One cheek of a robot's wrist holds a coil of moving cables, and this part closes it. The housing's joint face follows a line drawn taut round circles of 110 and 112 mm radius, with centres 367.5 mm apart, and has eight M6 threads 10.5 mm inside that line. A 1.2 mm seal lies between. The wrist's tilt axis passes through the centre of the larger circle. Round it, the cables reach out to 85 mm at 25 mm above the joint face, and a clamp reaches 71 mm at 30 mm above. Users also want to screw a bracket to the outside with two M10 screws, 66 mm apart across the cover and 132.5 mm from the tilt axis toward the smaller circle. The wrist may brush against things, and it is hosed down. 1,500 a year.

The cover must clear the moving cables, survive knocks and hold a bracket. A thin pressed lid would dent into the coil and has no depth for M10 threads. I cast it in A356 and mill the joint face.

It is 43 mm high with a 5 mm roof. The inside is 38 mm high, so with the seal there are 9 mm above the clamp. The sides slope inward to the roof, also about 5 mm thick, and let a knock slide off. At the height of the coil they still leave about 4 mm beside it.

The rim is 18 mm wide and 7 mm thick under the heads of the M6 screws, which are sunk into the slope. Only 1.6 to 2 mm of wall is left between each head's pocket and the inside, least at the two screws round the smaller circle, so the first castings should be checked there.

Two bosses reach 22 mm down from the outside. The M10 threads are 13 mm deep in 16 mm holes, so they end blind and let no water in. The bosses stand well outside the coil.

CAD program (CadQuery, mm):

```python
"""Cable cover.

The joint face lies at Y = 145 and the outside faces +Y. The tilt axis runs along Y through X = 1592.5, Z = 0; the smaller circle lies toward -X."""

import math
import cadquery as cq

FOREARM = 1592.5
CABLE_JOINT = 145
CABLE_CROWN = 188
CHEEK_R = 112
CHEEK_REAR = 1225
COVER_BOSS = 22  # how far the bosses reach down from the outside of the roof


def belt(y, inset=0):
    """A wire drawn taut, anticlockwise, round the two circles of the cover's side."""
    rear, front = CHEEK_R - 2 - inset, CHEEK_R - inset
    lean = math.asin((front - rear) / (FOREARM - CHEEK_REAR))
    s, c = math.sin(lean), math.cos(lean)
    return (
        cq.Workplane("XZ", origin=(0, y, 0))
        .moveTo(CHEEK_REAR - rear * s, rear * c)
        .threePointArc((CHEEK_REAR - rear, 0), (CHEEK_REAR - rear * s, -rear * c))
        .lineTo(FOREARM - front * s, -front * c)
        .threePointArc((FOREARM + front, 0), (FOREARM - front * s, front * c))
        .close()
        .val()
    )


def shell_loft(sections):
    """A ruled loft through sections (y, inset)."""
    return cq.Workplane(obj=cq.Solid.makeLoft([belt(y, inset) for y, inset in sections], True))


CABLE_COVER_BOLTS = [(x, side * z) for x, z in ((1660, 76), (1496, 101), (1325, 100), (1160, 75)) for side in (1, -1)]
COVER_THREADS = [(1460, z) for z in (-33, 33)]

cover = (
    shell_loft([(CABLE_JOINT, 0), (CABLE_JOINT + 14, 2), (CABLE_CROWN, 38)])
    .edges()
    .filter(lambda e: e.BoundingBox().ylen < 0.1 and e.Center().y > CABLE_JOINT + 1)
    .fillet(10)
    .cut(shell_loft([(CABLE_JOINT, 18), (CABLE_JOINT + 21, 19), (CABLE_CROWN - 5, 40)]))
)

# bosses keep these threads blind
for x, z in COVER_THREADS:
    boss = cq.Solid.makeCone(11, 10, COVER_BOSS - 2, cq.Vector(x, CABLE_CROWN - 2, z), cq.Vector(0, -1, 0))
    cover = cover.union(cq.Workplane(obj=boss).faces("<Y").edges().fillet(3))

# M6 screws: flats for the heads and clearance holes
seats = cq.Workplane("XZ", origin=(0, CABLE_JOINT + 7, 0)).pushPoints(CABLE_COVER_BOLTS)
cover = cover.cut(seats.circle(12 / 2).extrude(-24))
seats = cq.Workplane("XZ", origin=(0, CABLE_JOINT + 7, 0)).pushPoints(CABLE_COVER_BOLTS)
cover = cover.cut(seats.circle(6.6 / 2).extrude(8))

# M10 threads in deeper core holes, each with a reamed hole beside it
for points, d, depth in (
    (COVER_THREADS, 10, 13),
    (COVER_THREADS, 8.5, 16),
    ([(x + 28, z) for x, z in COVER_THREADS], 5, 3),
):
    holes = cq.Workplane("XZ", origin=(0, CABLE_CROWN, 0)).pushPoints(points).circle(d / 2).extrude(depth)
    cover = cover.cut(holes)

result = cover
```
